A seated cassette pushes down a 5 mm stainless pin, which works a sensor. A light lever lifts the pin again with less than 1 N, so it must never stick. Design the guide for this pin.

Datum: pin axis at the underside of an aluminium stage plate.

- The plate has a 10 mm bore, 8.8 mm deep, under a thin cover sheet.
- Six M3 screws come down through the plate on a 26 mm circle and reach 6 mm below its underside.
- The pin has an 8 mm collar, which must be stopped 6 mm below the underside. Its travel is 2 mm.
- A lever mount stands 18 mm to one side of the axis, against the underside.
- No grease. The stage tips through 90° with every cassette.
- 100 a year.

With under 1 N to return the pin and no grease, the guide itself has to be the bearing. Acetal slides dry on stainless steel and turns cleanly from bar, so no separate bush is needed.

A flange 6 mm thick lies under the plate: its lower face stops the collar, and its full thickness is tapped for the six screws. At 34 mm diameter it leaves 2.5 mm outside the threads and 1 mm to the lever mount.

A 9.9 mm spigot, 8 mm long, centres the guide in the plate's bore and ends 0.8 mm below the cover sheet. It also lengthens the bearing to 14 mm, nearly three pin diameters. The bore is 5.2 mm, so the pin can lean by only 0.2 / 14, or 0.8°, and does not jam.

The part in CadQuery (millimetres):

```python
"""Pin guide. Its flange lies under the stage plate, z = 0."""

import cadquery as cq

RING_D = 26
RING_SCREWS = 6
PIN_GUIDE_D = 34
PIN_GUIDE_T = 6
SPIGOT_D = 9.9
SPIGOT_L = 8
PIN_BORE = 5.2

guide = (
    cq.Workplane("XY")
    .circle(PIN_GUIDE_D / 2)
    .extrude(-PIN_GUIDE_T)
    .faces(">Z")
    .workplane()
    .polarArray(RING_D / 2, 0, 360, RING_SCREWS)
    .hole(3)
    .faces(">Z")
    .workplane()
    .circle(SPIGOT_D / 2)
    .extrude(SPIGOT_L)
    .faces(">Z")
    .workplane()
    .hole(PIN_BORE)
)

result = guide
```
